Design the removable rear cover over a patrol robot's electronics; it must keep rain out and carry about 1.2 kg of lamps and antennas. Measure x rearward from the seam with the fixed front deck, and z from the ledge below. The front deck is 73 mm high over the middle 410 mm and falls to 58 mm at its sides, 604 mm apart. The ledge ends at x 430, its corners cut from x 386 to a width of 410 mm. It carries 5 mm foam tape that wants 40% squeeze. Up to x 386 the ledge's side edges are bent down at an outside radius of 3.9 mm, and the tape follows the bend. M4 nuts sit at z 18: one each side at x 13, and two at the rear, 150 mm off centre. Fittings: M16 antennas at x 178, y ±148; 6.35 mm whips at x 282, y ±20; strobes at x 338, y ±116, with M4 screws 120 mm apart across; a satellite antenna at x 220, screws 70 mm apart. A separate rib stiffens the seam edge. Behind the seam, a bulkhead and two side posts carry foam tape 9 mm wide and 4 mm thick, centred on the seam, which the edges of both decks press. Make 150 a year.

The lid continues the front deck's section, so it is one folded sheet: a flat middle, two slopes that shed water, and walls all round except at the seam. I use 1.9 mm 5052 aluminium, which folds and welds well. The corners are stitch-welded, dressed and sealed to keep rain out.

The rear and corner walls end 3 mm above the ledge, which squeezes the 5 mm tape by 40% where the ledge is flat. The side walls stand over the ledge's bend, where the tape would get only 22 to 33% from that height. So they reach 1 mm lower, to z 2, which gives 40 to 51%. Only their last 1.5 mm before the corner walls stays at z 3, to meet those walls' feet; there the squeeze remains 22 to 33%. The front edge stops 0.6 mm short of the seam's centre, so it covers 3.9 mm of the tape there. The four screw holes are 5 mm for M4, so the lid can be pressed down and still find its nuts.

Strobes and satellite antenna each get a 14 mm hole for their lead between two 4.5 mm screw holes, all covered by the fitting. Antenna holes are 16.3 mm and whip holes 6.6 mm. Long cut edges are broken by 0.3 mm for the mechanics' hands.

The part in CadQuery (millimetres):

```python
"""Deck lid.

x points forward, y to the left, z up; the origin lies on the robot's floor line under the drive axle.
The seam is at x = -142 and the top of the ledge at z = 508.
"""

import math
import cadquery as cq

SIDES = (1, -1)  # left, right
CLEAR = {1.6: 1.8, 2: 2.4, 3: 3.4, 4: 4.5, 5: 5.5, 6: 6.6, 8: 9, 10: 11}
SKIN = 1.9
BEND_R, SEAM_GAP = 2, 0.5
EDGE_BREAK = 0.3  # panels that the tumbler can't take are brushed after cutting
HOOD_Z = 508
FENDER_HALF = 302
DECK_Z, DECK_EDGE_Z, DECK_HALF = 581, 566, 205
DECK_SEAM_X, DECK_SIDE_X, DECK_REAR_X = -142, -528, -572
DECK_FOAM_GAP = 3
DECK_FOOT_Z, DECK_SCREW_H = HOOD_Z + DECK_FOAM_GAP, 18
SIDE_FOOT_Z = DECK_FOOT_Z - 1  # the side walls stand over the ledge's bend, where the tape lies lower
ANTENNA_X = -320
ANTENNA_Y = 148
ANTENNA_HOLE = 16.3
STROBE_X = -480
STROBE_Y = 116
STROBE_PITCH = 120
GNSS_X = -362
GNSS_PITCH = 70
WHIP_X, WHIP_Y = -424, 20


def folded(panels, t=SKIN, r=BEND_R):
    """Sheet metal from the corners of its outer faces. The first panel runs anticlockwise seen from outside. Each further
    one is bent inwards from the first that it shares an edge with; other shared edges are open corners."""
    panels = [[cq.Vector(p) for p in panel] for panel in panels]
    edges = lambda panel: list(zip(panel, panel[1:] + panel[:1]))
    same = lambda e, f: (e[0] - f[0]).Length + (e[1] - f[1]).Length < 1e-3
    normal = lambda panel: sum((a.cross(b) for a, b in edges(panel)), cq.Vector()).normalized()
    face = lambda points: cq.Face.makeFromWires(cq.Wire.makePolygon(points, close=True))
    radius = r + t
    setback, bends = {}, []
    for i, panel in enumerate(panels):
        if any(same(e, f) for e in edges(panel) for other in panels[:i] for f in edges(other)):
            panel.reverse()
        shared = [
            (j, m, k)
            for j in range(i)
            for m, f in enumerate(edges(panels[j]))
            for k, e in enumerate(edges(panel))
            if same(e, f[::-1])
        ]
        for j, m, k in shared:
            angle = normal(panels[j]).getAngle(normal(panel))
            half = math.tan(angle / 2)
            setback[i, k] = setback[j, m] = t * half + SEAM_GAP / 2
            if (j, m, k) == shared[0]:
                setback[i, k] = setback[j, m] = radius * half
                bends.append((i, j, m, k, math.degrees(angle)))
    flats, solids = [], []
    for i, panel in enumerate(panels):
        n, lines = normal(panel), []
        for k, (a, b) in enumerate(edges(panel)):
            way = (b - a).normalized()
            lines.append((a + n.cross(way) * setback.get((i, k), 0), way))
        flats.append([
            p + u * ((q - p).cross(v).dot(n) / u.cross(v).dot(n))
            for (p, u), (q, v) in zip(lines[-1:] + lines, lines)
        ])
        solids.append(cq.Solid.extrudeLinear(face(flats[-1]), n * -t))
    for i, j, m, k, angle in bends:
        (a, b), (c, d), n = edges(flats[j])[m], edges(flats[i])[k], normal(panels[j])
        way = (b - a).normalized()
        a, b = a + way * max(0, (d - a).dot(way)), b - way * max(0, (b - c).dot(way))
        section = face([a, b, b - n * t, a - n * t])
        centre = a - n * radius
        solids.append(cq.Solid.revolve(section, angle, centre, centre + way))
    return solids[0].fuse(*solids[1:], tol=1e-4).clean()


def break_edges(sheet, t=SKIN):
    """Chamfers on both sides of a sheet's outline, slots and windows. Round holes lie under what goes through them."""
    cuts = [
        f for f in sheet.faces().vals()
        if f.Area() > 10 * t and sum(abs(e.Length() - t) < 0.01 for e in f.Edges()) > 1
    ]
    return sheet.newObject([e for f in cuts for e in f.Edges() if e.Length() > 10]).chamfer(EDGE_BREAK)


def both_sides(half):
    """An outline from its left half."""
    return [*half, *[(x, -y, z) for x, y, z in reversed(half)]]


def left_and_right(panel):
    return [[(x, s * y, z) for x, y, z in panel] for s in SIDES]


SCREW_Z = HOOD_Z + DECK_SCREW_H
ANTENNAS = [(ANTENNA_X, s * ANTENNA_Y) for s in SIDES]
STROBES = [(STROBE_X, s * STROBE_Y) for s in SIDES]
WHIPS = [(WHIP_X, s * WHIP_Y) for s in SIDES]
GNSS_SEAT = (GNSS_X, 0)
STROBE_SCREWS = [(x, y + s * STROBE_PITCH / 2) for x, y in STROBES for s in SIDES]
GNSS_SCREWS = [(GNSS_X, s * GNSS_PITCH / 2) for s in SIDES]
brushed = True

seam = DECK_SEAM_X - 0.6
ridge, edge, foot = (seam, DECK_HALF, DECK_Z), (seam, FENDER_HALF, DECK_EDGE_Z), (seam, FENDER_HALF, SIDE_FOOT_Z)
step = [(DECK_SIDE_X + 3, FENDER_HALF, z) for z in (DECK_FOOT_Z, SIDE_FOOT_Z)]  # from the corner wall's foot down to the side wall's
tail, tail_foot = (DECK_REAR_X, DECK_HALF, DECK_Z), (DECK_REAR_X, DECK_HALF, DECK_FOOT_Z)
corner, corner_foot = (DECK_SIDE_X, FENDER_HALF, DECK_EDGE_Z), (DECK_SIDE_X, FENDER_HALF, DECK_FOOT_Z)
sheet = folded([
    both_sides([ridge, tail]),
    *left_and_right([ridge, tail, corner, edge]),
    *left_and_right([edge, corner, corner_foot, *step, foot]),
    *left_and_right([tail, corner, corner_foot, tail_foot]),
    both_sides([tail, tail_foot]),
])

side_screws = (
    cq.Workplane("XZ", origin=(DECK_SEAM_X - 13, 0, SCREW_Z))
    .circle(5 / 2)
    .extrude(FENDER_HALF, both=True)
)
rear_screws = (
    cq.Workplane("YZ", origin=(DECK_REAR_X, 0, SCREW_Z))
    .pushPoints([(s * 150, 0) for s in SIDES])
    .circle(5 / 2)
    .extrude(SKIN)
)

lid = (
    cq.Workplane("XY", origin=(0, 0, DECK_Z), obj=sheet)
    .cut(side_screws)
    .cut(rear_screws)
    .pushPoints(ANTENNAS).hole(ANTENNA_HOLE, SKIN)
    .pushPoints(WHIPS).hole(6.6, SKIN)  # SMA bulkhead
    .pushPoints([*STROBES, GNSS_SEAT]).hole(14, SKIN)
    .pushPoints(STROBE_SCREWS + GNSS_SCREWS).hole(CLEAR[4], SKIN)
)
if brushed:
    lid = break_edges(lid)

result = lid
```
